Close the top of a hand-worked vacuum valve, and guide its poppet and spindle. Datum: the body's top face, z = 0, outward positive.

- **Body:** flange Ø76, bore Ø52, four M4 threads on a 66 mm circle at 45°.
- **Poppet:** stem Ø17.94. It travels 21 mm; its top runs from z = −15 (shut) to 6, and its back must stop at z = −30. A keyway in the stem's +y side, 3.175 wide and 2 deep, runs 31 down from its top. The poppet must not turn.
- **Spindle:** collar Ø15 from z = 7 to 11, journal Ø9.95 above it; a thrust bush bears on your top at z = 17.
- **Bellows:** 44 outside, 29 inside, welded to you at z = −2.

The handwheel's 1.5 N m becomes about 750 N of thrust. Vacuum inside, 100 °C at bake-out; 100 a year.

The bellows is welded on, and its outside faces the vacuum, so the bonnet is stainless 304. It is turned from bar, with guide, spindle bore and register in one chucking to keep them on one axis.

An 18 mm bore guides the stem inside a Ø26 boss, which clears the bellows by 1.5 mm. The boss ends at z = −30 and is itself the poppet's stop. At z = 11.05 the bore steps to 10 mm; the collar thrusts on that shoulder with 750 N over 82 mm², or 9 MPa.

A cross hole at z = −22 takes a pressed 3 mm pin, which rides in the keyway. That height works at both ends of travel: the keyway covers −15 to −46 when shut and 6 to −25 when open.

A Ø51.9 register centres the bonnet in the body. Outside it lies a groove 1.5 deep, which squeezes a 2 mm O-ring by a quarter. The four M4 heads are sunk by 5 mm.

CAD program (FreeCAD, mm):

```python
"""Valve bonnet."""

import math

import FreeCAD as App
import Part
from FreeCAD import Vector

CLEAR = {3: 3.4, 4: 4.5, 5: 5.5, 6: 6.6, 8: 9, 12: 13.5}
COUNTERBORE = {3: 6, 4: 8, 5: 9.5, 8: 14}
PRESS = 0.02  # dowel holes are reamed this much under size
ANGLE_BORE = 52
ANGLE_FLANGE_D = 76
ANGLE_TOP = 103
BONNET_H = 17
ANGLE_SEAT = 44
POPPET_H = 8
POPPET_LIFT = 21
POPPET_STEM = 18
COLLAR_Z = 110
BONNET_GROOVE = (54, 59.2, 1.5)
SPINDLE_D = 10
GUIDE_D = 26
GUIDE_PIN_D = 3


def circle_of(count, d, z=0, start=0):
    angles = [math.radians(start + k * 360 / count) for k in range(count)]
    return [Vector(d / 2 * math.cos(a), d / 2 * math.sin(a), z) for a in angles]


def rod(d, z0, z1, at):
    return Part.makeCylinder(d / 2, z1 - z0, at + Vector(0, 0, z0))


def turned(points):
    """Revolves the profile (diameter, z) about z."""
    corners = [Vector(d / 2, 0, z) for d, z in points]
    profile = Part.Face(Part.makePolygon(corners + corners[:1]))
    return profile.revolve(Vector(0, 0, 0), Vector(0, 0, 1), 360)


BONNET_SCREWS = circle_of(4, 66, 0, 45)
GUIDE_PIN = Vector(0, 0, 81)


def face_groove(inside, outside, depth):
    """In the face at z = 0 that looks down."""
    return turned([(inside, 0), (outside, 0), (outside, depth), (inside, depth)])


stop, boss = COLLAR_Z + 4.05 - ANGLE_TOP, ANGLE_SEAT + POPPET_H + POPPET_LIFT - ANGLE_TOP  # the open poppet lands on the boss
bonnet = turned([
    (POPPET_STEM, boss + 0.8), (POPPET_STEM + 1.6, boss), (GUIDE_D, boss), (GUIDE_D, -2),
    (ANGLE_BORE - 0.1, -2), (ANGLE_BORE - 0.1, 0), (ANGLE_FLANGE_D, 0), (ANGLE_FLANGE_D, BONNET_H - 1),
    (ANGLE_FLANGE_D - 2, BONNET_H), (SPINDLE_D, BONNET_H), (SPINDLE_D, stop + 0.3), (SPINDLE_D + 1, stop),
    (POPPET_STEM, stop),
])
bonnet = bonnet.cut(face_groove(*BONNET_GROOVE))
for place in BONNET_SCREWS:
    bonnet = bonnet.cut(rod(CLEAR[4], 0, BONNET_H, place))
    bonnet = bonnet.cut(rod(COUNTERBORE[4] - 0.5, BONNET_H - 5, BONNET_H, place))
bonnet = bonnet.cut(Part.makeCylinder((GUIDE_PIN_D - PRESS) / 2, 14, GUIDE_PIN - Vector(0, 0, ANGLE_TOP), Vector(0, 1, 0)))

result = bonnet.removeSplitter()
Part.show(result)
```
